- Stands between the strain wave reducer and the motor of a robot's elbow; centres the motor shaft and keeps grease out of the motor.
- Datum: the reducer's rear face. "Ahead" means into the reducer.
- Reducer: recess 89.5 across, 1.8 deep; thin flexing cup 61.7 inside. Its wave generator starts 22.5 ahead and may run at most 0.02 off centre.
- Shaft: bearing 40 × 52 × 7, from 6.5 ahead to 0.5 behind; seal 40 × 47 × 4, from 12.7 to 8.7 ahead.
- Motor carrier: bears 3.5 behind, with a recess 88 across and 2 deep.
- Twelve M4 screws on a 102 circle clamp the stack; a 3 mm pin at 15° clocks it. Housing bore 110.
- The bearing takes the wave generator's thrust, both ways.
- 1,000 a year.

Everything here serves the 0.02 limit. I turn the plate from 6061 bar and finish both centring rims and the bearing seat in one chucking, so their errors don't add up.

The front rim is n6 in the reducer's H7 recess: 89.523 to 89.545 across, modelled at 89.534. That leaves 0.006 off centre at most; js6 could leave 0.046 of play, so 0.023 off centre, which alone misses the limit. The n6 rim can be up to 0.045 tight, so the clamping screws draw it home. The rear one is 88.06, a 0.06 press in the carrier, which thus shares the same axis.

The disc itself is only 3.5 thick. Bearing and seal sit in a boss that reaches 13.2 into the cup, using room that is otherwise empty and shortening the joint. At 58 across it leaves nearly 2 mm to the flexing wall.

Thrust toward the reducer goes into a lip with a 45.5 opening, and thrust the other way into a snap ring. The ring's groove lies within the disc's thickness, so it doesn't weaken the boss's 3 mm wall. The clamping screws pass through 4.5 mm holes and the pin through a 3.1 one; neither does any centring.

The model, in CadQuery:

```python
"""Medium front plate. z = 0 lies 26 behind the reducer's rear face, and z points toward the motor."""

import math
import cadquery as cq

# strain wave reducer, hat type with its own crossed roller bearing
front = 60  # origin to the reducer's output face
gear_od = 110
gear_len = 34
gear_circle = 102
spline_od = 85
# frameless motor
stator = 85
# rotor shaft, bearings and seals (bore, outside, width)
front_bearing = (40, 52, 7)
motor_seal = (40, 47, 4)
bore_groove = 53.5  # snap rings WR and BR hold the front bearing against the wave generator's thrust
# front plate and motor carrier
plate = 3.5
boss_od = 58
pilot_press = 0.06  # of the plate in the carrier, H7/s6
hat_fit = 0.034  # of the plate's pilot over the nominal size of the flexspline's recess, the middle of n6 (H7/n6); the reducer's screws draw it home

SLIP = 0.1
BEARING_FIT = 0.01  # k5 over the size, or g6 under it where a ring slides
PILOT = 2  # depth of the pilots between the drive's pieces
SLEEVE = 3  # carrier's wall round the stator
SNAP_RING = 2.3
SNAP_GROOVE = 1.6
SNAP_ROOM = 3
GEAR_SCREWS = 12
HAT_RECESS = 1.8
CLOCK = 3
STACK_PIN_TURN = 15
CLEAR = 4.5

z_gear = -front + gear_len
z_plate = z_gear + plate
z_bearing = z_plate - SNAP_ROOM - front_bearing[2]
z_seal = z_bearing - SNAP_GROOVE - 0.6


def polar(r, degrees):
    return r * math.cos(math.radians(degrees)), r * math.sin(math.radians(degrees))


def shoulder(bearing):
    """Diameter of a shoulder that bears on one ring only."""
    return (bearing[0] + bearing[1]) / 2


def turned(*corners):
    """A round piece from the (diameter, z) corners of half its section."""
    return (
        cq.Workplane("XZ")
        .polyline([(d / 2, z) for d, z in corners])
        .close()
        .revolve(360, (0, 0, 0), (0, 1, 0))
    )


def rim(*corners):
    """Picks the round edges at (diameter, z) corners."""
    return lambda e: any(
        abs(2 * e.radius() - d) < 1e-3 and abs(e.Center().z - z) < 1e-3 for d, z in corners
    )


# Closes the reducer and is centred in its flange; its boss reaches into the flexspline with the shaft's seal and front bearing, and its second pilot centres the carrier with the rear one.
d = gear_od - SLIP
pilot = stator + SLEEVE + pilot_press
pilot_end = z_plate + PILOT - 0.3
boss = z_seal - motor_seal[2] - 0.5
hat = spline_od + 4.5 + hat_fit
nose = z_gear - HAT_RECESS + 0.5
lip = max(shoulder(front_bearing) - 0.5, front_bearing[0] + 2 * SNAP_RING + 0.4)
seat = front_bearing[1] - 2 * BEARING_FIT  # N7

piece = turned(
    (motor_seal[1], boss), (boss_od, boss), (boss_od, nose), (hat, nose), (hat, z_gear), (d, z_gear),
    (d, z_plate), (pilot, z_plate), (pilot, pilot_end), (stator - 1, pilot_end), (stator - 1, z_plate),
    (seat, z_plate), (seat, z_bearing), (lip, z_bearing), (lip, z_seal), (motor_seal[1], z_seal),
)
piece = piece.edges("%CIRCLE").filter(rim((motor_seal[1], boss))).chamfer(0.4)
piece = (
    piece.edges("%CIRCLE")
    .filter(rim((boss_od, boss), (hat, nose), (d, z_plate), (pilot, pilot_end), (seat, z_plate)))
    .chamfer(0.3)
)

groove_start = z_plate - SNAP_ROOM
groove_end = groove_start + SNAP_GROOVE
groove = turned(
    (bore_groove, groove_start), (front_bearing[1] - 1, groove_start),
    (front_bearing[1] - 1, groove_end), (bore_groove, groove_end),
)

screws = (
    cq.Workplane("XY", origin=(0, 0, z_gear))
    .polarArray(gear_circle / 2, 0, 360, GEAR_SCREWS)
    .circle(CLEAR / 2)
    .extrude(plate)
)
stack_pin = (
    cq.Workplane("XY", origin=(0, 0, z_gear))
    .pushPoints([polar(gear_circle / 2, STACK_PIN_TURN)])
    .circle((CLOCK + SLIP) / 2)
    .extrude(plate)
)

result = piece.cut(groove).cut(screws).cut(stack_pin)
```
